- A toy quadcopter holds its height by an air-pressure sensor, which reads falsely when draught from the propellers or light reaches it. This piece shields it and must let slow pressure changes through.
- Datum: top face of the circuit board, at the sensor's centre, mm.
- Sensor: up to 3 square and 1 high, soldered to the board.
- Above it, at 2.6, is the flat underside of a plastic strip 6 wide, with an opening on each side. The piece is fixed to this strip before the strip is lowered onto the board.
- It may press only lightly on the sensor.
- Indoor use; 200,000 a year.

Foam does the whole job: its pores slow the draught and shade the sensor, yet pass a change of height. It has to be an open-cell grade for that. Self-adhesive sheet, die cut, needs only a simple outline and no mould.

The pad is 5 × 5 mm. That covers a 3 mm sensor with 1 mm to spare on each side, and leaves 0.5 mm to each edge of the 6 mm strip, so a slightly misplaced pad does not hang into the openings.

Between sensor and strip there is 2.6 − 1.0 = 1.6 mm. A 2 mm sheet is squeezed by 0.4 mm, a fifth of its thickness, which keeps it in contact without loading the sensor much. The corners are rounded to 1 mm.

The part in CadQuery (millimetres):

```python
"""Sensor foam, drawn unsqueezed. z = 0 is its underside, 0.6 above the board's top face; its upper face sticks to the strip."""

import cadquery as cq

PAD_CORNER = 1
BARO_FOAM = (5, 5, 2)


def foam_pad(width, length, thick):
    return (
        cq.Workplane("XY")
        .rect(width, length)
        .extrude(thick)
        .edges("|Z")
        .fillet(PAD_CORNER)
    )


result = foam_pad(*BARO_FOAM)
```
